The top of our chest of drawers is a 15 mm MDF board (modulus about 3,000 MPa, 415 mm from front to back) spanning 730 mm between two sides. Someone will stand 25 kg in the middle of it. The top drawer's front runs only 2 mm below the board, so the board must not sag that far. Design the piece that stiffens it.

Measure from the front edges of the sides. The drawer's front fills the first 15 mm. Behind that, the drawer box passes 22.5 mm below the board. The board's underside has three 2.5 mm pilots, 12 mm deep, 48 mm back from the datum, at mid-width and 300 mm to each side. The piece is fitted at our works, not by the owner, and may be seen when the drawer is open. Quantity: 2,000 a year.

Bare, the board would sag 250 × 730³/(48 × 3,000 × 116,700) = 5.8 mm, nearly three times the gap. A stiff wood glued under it works together with the board. In beech at about 12,000 MPa, a strip 36 mm wide and 18 mm deep makes the section about six times as stiff, and the sag falls to about 1 mm.

The 18 mm depth leaves 4.5 mm above the passing drawer box. At 36 mm wide and centred on the pilots, the strip starts 15 mm behind the drawer's front. It is 728 mm long, 1 mm short of the sides at each end.

Three countersunk 4 mm holes match the pilots. A 30 mm screw then enters the board by 12 mm and cannot break through the top; the screws hold the strip while the glue sets. It is planed, sawn, drilled in a jig and painted, except on the face that is glued. The board stays bare there too: glue on paint can peel, and with no bond the sag would be about 3.6 mm.

The model, in CadQuery:

```python
"""Top batten, drawn upside down: the countersunk face at z = 0 looks down in the chest.

The origin is at mid-length and mid-width, 48 mm behind the front edges of the sides.
"""

import cadquery as cq

RAIL_W = 36
RAIL_T = 18
BATTEN_L = 728
BATTEN_X = (-300, 0, 300)
CLEAR = 4
SINK = 7.2

result = (
    cq.Workplane("XY", origin=(0, 0, -RAIL_T))
    .box(BATTEN_L, RAIL_W, RAIL_T, centered=(True, True, False))
    .faces(">Z")
    .workplane()
    .pushPoints([(x, 0) for x in BATTEN_X])
    .cskHole(CLEAR, SINK, 90)
)
```
